- Grips the tether of a pipe crawler, so that a 60 N pull never reaches its plug.
- Tether: four separate wires, 1.5 mm over soft PVC, side by side. None may be pressed onto another.
- Datum: the flat top of a shelf on the tail, at its middle. The shelf is 17.5 mm wide and 6 mm long in the wires' direction.
- The shelf has a groove for the wires, 6.4 mm wide and 0.625 mm deep, with one 0.1 mm rib across its middle.
- Two M2 threads in the shelf, 5.75 mm either side of the middle.
- The tail's wall stands at the shelf's front edge; above there is free room.
- The wires also get pushed and twisted, and bend where they leave.
- Five a year; students open it with a hex key.

Friction has to hold 60 N without cutting the PVC. The clamp mirrors the shelf's groove: 6.4 mm wide and 0.625 mm deep, so the closed channel is 1.25 mm high and squeezes each wire by 17%. The flat faces meet, so overtightening can't crush the wires. Two 0.1 mm ribs, 1.5 mm either side of the middle, straddle the shelf's rib and add bite. The mouths flare by 0.8 mm where the wires bend.

I expect the wires to push back with about 120 N. Between screws 11.5 mm apart that bends the clamp with 60 × (5.75 − 1.6) = 250 N mm. At 5 mm thick, 4.4 over the groove, the stress is 13 MPa, which PA12 stands; a thinner clamp would spring open and lose grip.

Powder printing suits five a year. The channel's height decides the hold, so each one is gauged and pull-tested.

CAD program (build123d, mm):

```python
"""Tether clamp."""

from functools import cache
from build123d import *

CORE_LEAD_IN = 0.8
POCKET_R = 1  # the clamp's upright edges
M2_CLEAR = 2.4
TAIL_Y = 46
CLAMP_Z = -1
CLAMP_END = 52
CLAMP_W = 17.5
CLAMP_T = 5
CLAMP_Y = (TAIL_Y + CLAMP_END) / 2
CLAMP_SCREW_X = 5.75
CHANNEL_W, CHANNEL_H, RIB_H, RIB_R, RIB_PITCH = 6.4, 1.25, 0.1, 0.5, 3
UP = (Align.CENTER, Align.CENTER, Align.MIN)


def bar(width, y0, y1, z0, z1, x=0, mode=Mode.ADD):
    """A block that runs along the robot."""
    with Locations((x, (y0 + y1) / 2, (z0 + z1) / 2)):
        Box(width, y1 - y0, z1 - z0, mode=mode)


def disc(d, z0, z1, mode=Mode.ADD):
    with Locations((0, 0, z0)):
        Cylinder(d / 2, z1 - z0, align=UP, mode=mode)


def channel(way, ribs):
    """The upper (way 1) or lower half of the tether's channel: flared at both ends, with ribs at these distances from its middle."""
    half, floor = (CLAMP_END - TAIL_Y) / 2, CHANNEL_H / 2
    with BuildPart() as room:
        with BuildSketch(Plane.YZ):
            side = [(half, 0), (half, way * (floor + CORE_LEAD_IN)), (half - CORE_LEAD_IN, way * floor)]
            Polygon(*side, *[(-y, z) for y, z in reversed(side)], align=None)
            with Locations(*[(y, way * (floor - RIB_H + RIB_R)) for y in ribs]):
                Circle(RIB_R, mode=Mode.SUBTRACT)
        extrude(amount=CHANNEL_W / 2, both=True)
    return Pos(0, CLAMP_Y, CLAMP_Z) * room.part


@cache
def make_tether_clamp():
    """Drawn where it sits on the crawler: the datum, the middle of the shelf's top, is at (0, 49, -1), and the wires run along y."""
    with BuildPart() as clamp:
        bar(CLAMP_W, TAIL_Y, CLAMP_END, CLAMP_Z, CLAMP_Z + CLAMP_T)
        fillet(clamp.edges().filter_by(Axis.Z), POCKET_R)
        add(channel(1, [-RIB_PITCH / 2, RIB_PITCH / 2]), mode=Mode.SUBTRACT)
        with Locations((CLAMP_SCREW_X, CLAMP_Y, CLAMP_Z), (-CLAMP_SCREW_X, CLAMP_Y, CLAMP_Z)):
            disc(M2_CLEAR, 0, CLAMP_T, Mode.SUBTRACT)
    return clamp.part


result = make_tether_clamp()
```
